Oil and tight pilots make a steel strip cling to the stripper plate above it. Small sprung pins in that plate push it off, and must follow it for 3.5 mm below the plate's underside.

With that underside as the datum, each pin's hole is 6 mm wide for the first 5 mm up and 9 mm wide above that. A screw plug closes it and leaves 12 mm of room above the step. In that room sits a coil spring of 7 mm outside and 5.8 mm inside diameter, 14 mm long when free, with a rate of 1.26 N/mm; it is to be 10 mm long with the pin out. The pin must be able to sink fully into the plate. It moves 40 times a minute, and 58 are needed a year.

The pin needs a shank that slides freely, a head that stops it and a guide for the spring. All are round, so it is turned from O1, hardened against the strip's knocks, and blackened.

The shank is 5.8 mm in a 6 mm hole, loose enough to move in dirty oil. It is 8.5 mm long: 5 mm of guide and the 3.5 mm that stands out. The 8.5 mm head is 2 mm thick, stops on the step and leaves 10 mm for the spring.

A pip 4.5 mm wide and 5 mm high keeps the spring in the middle. It meets the plug after 5 mm of travel, so the pin can sink its whole 3.5 mm and the spring always keeps 5 mm of room.

The spring pushes with 4 × 1.26 = 5 N when the pin is out and 7.5 × 1.26 = 9.5 N when it is flush. A groove under the head lets it seat squarely.

The model, in FreeCAD:

```python
"""Shedder pin."""

import math
import FreeCAD as App
import Part
from FreeCAD import Vector

SHOE_T = 50
UNDERCUT_W, UNDERCUT, UNDERCUT_R = 2, 0.4, 0.5  # width, depth and radius of the groove that a grinding wheel runs out in
PARALLEL_H = 100
STRIP_T = 1.5
SUB_T = 32
DIE_T = 35
STRIPPER_T = 25
PUNCH_L = 63
PUNCH_ENTRY = 1
PILOT_LEAD = 11
STRIPPER_TRAVEL = 10
SHOE_TOP = PARALLEL_H + SHOE_T
SUB_TOP = SHOE_TOP + SUB_T
DIE_FACE = SUB_TOP + DIE_T
STRIPPER_Z = DIE_FACE + STRIP_T - STRIPPER_TRAVEL  # hanging on its bolts
BACKING_Z = DIE_FACE - PUNCH_ENTRY + PUNCH_L


def rectangle(x0, x1, y0, y1):
    return [(x0, y0), (x1, y0), (x1, y1), (x0, y1)]


SHEDDER_D, SHEDDER_PLAY, SHEDDER_HEAD_T = 6, 0.2, 2  # hole of a shedder pin; its play, and the thickness of its head
SHEDDER_TRAVEL = 5
SHEDDER_OUT = STRIPPER_Z - (BACKING_Z - PUNCH_L - PILOT_LEAD)  # it pushes the strip off the pilot's straight land
SHEDDER_GUIDE = 5
SHEDDER_HEAD_D = 8.5
SHEDDER_PIP_D = 4.5
SHEDDER_PLUG_L = 8
SHEDDER_SPRING_L = STRIPPER_T - SHEDDER_PLUG_L - SHEDDER_GUIDE - SHEDDER_HEAD_T


def profile(corners, radius=0):
    """The face inside corners (x, z) or (x, z, radius)."""
    points = [Vector(c[0], 0, c[1]) for c in corners]
    radii = [(*c, radius)[2] for c in corners]
    bends = []  # start, middle and end of each corner's arc
    for i, (p, r) in enumerate(zip(points, radii)):
        if not r:
            bends.append((p, p, p))
            continue
        a = (points[i - 1] - p).normalize()
        b = (points[(i + 1) % len(points)] - p).normalize()
        half = a.getAngle(b) / 2
        reach = r / math.tan(half)
        bends.append((p + a * reach, p + (a + b).normalize() * (r / math.sin(half) - r), p + b * reach))
    edges = []
    for i, (start, middle, end) in enumerate(bends):
        edges.append(Part.makeLine(bends[i - 1][2], start))
        if radii[i]:
            edges.append(Part.Arc(start, middle, end).toShape())
    return Part.Face(Part.Wire(edges))


def turned(section, radius=0):
    """Revolves (radius, z) corners about z."""
    return profile(section, radius).revolve(Vector(0, 0, 0), Vector(0, 0, 1), 360)


def undercuts(grooves):
    """(diameter beside it, z of its lower flank) for each."""
    return [turned(rectangle(d / 2 - UNDERCUT, d, z, z + UNDERCUT_W), UNDERCUT_R) for d, z in grooves]


def sprung_pin_section(length, hole, head_d, pip_d, spring, travel):
    """z = 0 is the face under the head, whose chamfer clears the foot of its seat. The pip guides the spring and ends the travel."""
    r, head, pip, top = (hole - SHEDDER_PLAY) / 2, head_d / 2, pip_d / 2, SHEDDER_HEAD_T + spring - travel
    return [(0, -length), (r - 0.5, -length), (r, 0.5 - length), (r, 0), (head - 0.5, 0), (head, 0.5), (head, SHEDDER_HEAD_T),
            (pip, SHEDDER_HEAD_T, UNDERCUT_R), (pip, top - 0.5), (pip - 0.5, top), (0, top)]


section = sprung_pin_section(SHEDDER_GUIDE + SHEDDER_OUT, SHEDDER_D, SHEDDER_HEAD_D, SHEDDER_PIP_D, SHEDDER_SPRING_L, SHEDDER_TRAVEL)

shank, _ = section[2]
pin = turned(section).cut(undercuts([(2 * shank, -UNDERCUT_W)]))

result = pin
Part.show(result)
```
